An underwater vehicle's propeller needs a nozzle round it that raises thrust at low speed and keeps ropes and hands off the blades. The propeller is 228 mm in diameter and turns at 1,100 rpm. Measured aft from the face of the seal housing's flange, its blade tips lie between 73 and 93 mm, and it is fitted from behind after the nozzle. Its hub, 60 mm across in front, begins at 60 mm.

The flange is 88 mm across, with four M5 threads at 36 mm radius, 45 degrees off the vertical and horizontal. From it a 54 mm nose reaches 48 mm aft. Keep within 140 mm of the flange and 310 mm diameter. Total thrust at rest is 500 N; take half of it on the nozzle. Six a year, in sea water.

Ring, struts, hoops and hub make one shape that would need a costly mould or several joints. At six a year it is sintered in PA12, which does not corrode and weighs almost nothing in water.

The ring's bore is 234 mm, a gap of 3 mm round the blades. It stays parallel where the tips run. Ahead of them it opens to a rounded lip, which draws water in, and behind them it flares slightly. Outside, it tapers from 276 to 244 mm.

The ring keeps hands and ropes off the blades only from the side. Ahead, the openings between the struts alone would be about 90 mm high, and a hand would reach the blades. Three thin hoops across the struts leave gaps of about 20 mm, which stop a hand at the knuckles and hold off a rope that lies across them. They are 3 mm thick and tapered both ways. In the 3.5 m/s that 500 N draws through the nozzle they cost about 8 N, at a drag coefficient of 0.3.

The need is still not fully met. The tips run 24 mm behind the hoops, so fingers reach them, and a rope's loose end can pass. Gaps of 8 mm, against fingers, would take eight hoops, which would fill a quarter of the inlet and catch weed. Behind, the tips run only 35 mm inside an open end, and a hand reaches them. The propeller goes in there, so a guard would have to be a separate piece, taken off for each change of propeller, and it would cost thrust again. Whether to add one is for the lead engineer to choose. With or without it, the vehicle's magnetic stop switch must cut the thruster before anyone comes within reach, and near the crew ropes must be kept clear of both ends while it runs. Under way nobody can see to that: a rope met there can still foul the blades, and this risk stays.

Four profiled struts carry the ring. They are 40 mm long and 10 mm thick at the hub, 20 and 7 mm at the ring, and sweep aft towards the ring, yet stay ahead of the blades.

The hub slips over the nose with 0.25 mm of play all round and tapers aft. Its M5 screws bear on 14 mm of nylon. Nylon creeps and keeps no preload, so these screws need a locking patch.

The part in build123d (millimetres):

```python
"""Shroud. An accelerating nozzle on four struts, with three hoops across its inlet.

x runs forward along the propeller's axis from the ring's aft edge; the flange's face lies at x = 128.
"""

import math
from build123d import *

CARRIER_FLANGE_X = 128
CARRIER_NOSE_R = 27
CARRIER_R = 44
CARRIER_SCREW_R = 36
SHROUD_LONG, SHROUD_R, SHROUD_AFT_R, SHROUD_BORE_R = 90, 138, 122, 117
SHROUD_SEAT_X, SHROUD_HUB_X, SHROUD_HUB_R = 114, 72, 30
STRUT_ROOT, STRUT_TIP, STRUT_T = (102, 40), (74, 20), 10  # station and chord
INLET_HOOPS = (55, 78, 101)  # radii; the gaps of about 20 stop a hand
HOOP_FORM = ((79, 0.6), (89, 1.5), (93, 0.7))  # station and half thickness
FIN_ANGLES = {"upper rudder": 0, "starboard elevator": 90, "lower rudder": 180, "port elevator": 270}
CLEAR = {3: 3.4, 4: 4.5, 5: 5.5, 6: 6.6, 8: 9, 10: 11}
COUNTERBORE = 10  # for M5 cap screws
DOWN = (Align.CENTER, Align.CENTER, Align.MAX)


def turn(profile, about="Z", origin=0, mode=Mode.ADD):
    """Revolves a closed profile of (length, radius)."""
    with BuildSketch(Plane.XY if about == "X" else Plane.ZX) as half:
        Polygon(*[(a - origin, r) for a, r in profile], align=None)
    revolve(half.sketch, Axis.X if about == "X" else Axis.Z, mode=mode)


def bore(d, deep, above=0):
    """A hole down from each place; it starts above a curved face."""
    with Locations((0, 0, above)):
        Cylinder(d / 2, deep + above, align=DOWN, mode=Mode.SUBTRACT)


def radial(x, r, angle):
    """A place on a radius of the hull, z outward; the angle runs from the top to starboard."""
    return Pos(x, 0, 0) * Rot(angle, 0, 0) * Pos(0, 0, r)


def forward(x, y=0, z=0):
    return Pos(x, y, z) * Rot(0, 90, 0)


def aftward(x, y=0, z=0):
    return Pos(x, y, z) * Rot(0, -90, 0)


def circle(r, angles):
    """(y, z) round the hull's axis, or (x, y) round an upright one."""
    return [(-r * math.sin(math.radians(a)), r * math.cos(math.radians(a))) for a in angles]


def spaced(count, start=0):
    return [start + 360 * k / count for k in range(count)]


def foil(plane, lead, trail, thick, edge=0.8):
    """A symmetric four-digit section with a blunt trailing edge."""
    stations = (1, 0.8, 0.6, 0.45, 0.3, 0.18, 0.09, 0.035, 0.008)
    half = [(lead + (trail - lead) * s, 5 * thick * (0.2969 * s**0.5 - 0.126 * s - 0.3516 * s**2 + 0.2843 * s**3 - 0.1036 * s**4) + edge * s) for s in stations]
    with BuildSketch(plane) as section:
        with BuildLine():
            Spline(*half, (lead, 0), *[(x, -y) for x, y in half[::-1]])
            Line(half[0], (trail, -half[0][1]))
        make_face()
    return section.sketch


SHROUD_SCREW_ANGLES = spaced(4, 45)

lip = 4
with BuildPart() as shroud:
    with BuildSketch():
        with BuildLine():
            Polyline((SHROUD_LONG * 0.62, SHROUD_BORE_R), (SHROUD_LONG * 0.25, SHROUD_BORE_R), (0, SHROUD_AFT_R - 3), (0, SHROUD_AFT_R), (SHROUD_LONG - lip, SHROUD_R))
            ThreePointArc((SHROUD_LONG - lip, SHROUD_R), (SHROUD_LONG, SHROUD_R - lip), (SHROUD_LONG - 1, SHROUD_R - 2 * lip))
            TangentArc((SHROUD_LONG * 0.62, SHROUD_BORE_R), (SHROUD_LONG - 1, SHROUD_R - 2 * lip), tangent=(1, 0))
        make_face()
    revolve(axis=Axis.X)
    turn([(SHROUD_HUB_X, 0), (SHROUD_HUB_X, SHROUD_HUB_R), (CARRIER_FLANGE_X, CARRIER_R), (CARRIER_FLANGE_X, 0)], "X")
    for a in FIN_ANGLES.values():
        loft([foil(Plane(radial(x, r, a)), chord / 2, -chord / 2, STRUT_T * t) for (x, chord), r, t in ((STRUT_ROOT, CARRIER_NOSE_R + 2, 1), (STRUT_TIP, SHROUD_R - 10, 0.7))])
    for r in INLET_HOOPS:
        turn([(x, r + t) for x, t in HOOP_FORM] + [(x, r - t) for x, t in HOOP_FORM[::-1]], "X")
    with Locations(forward(CARRIER_FLANGE_X)):
        bore(2 * CARRIER_NOSE_R + 0.5, CARRIER_FLANGE_X)
    with Locations(*[aftward(SHROUD_SEAT_X, y, z) for y, z in circle(CARRIER_SCREW_R, SHROUD_SCREW_ANGLES)]):
        bore(COUNTERBORE, 0, SHROUD_LONG / 2)
        bore(CLEAR[5], CARRIER_FLANGE_X - SHROUD_SEAT_X)

result = shroud.part
```
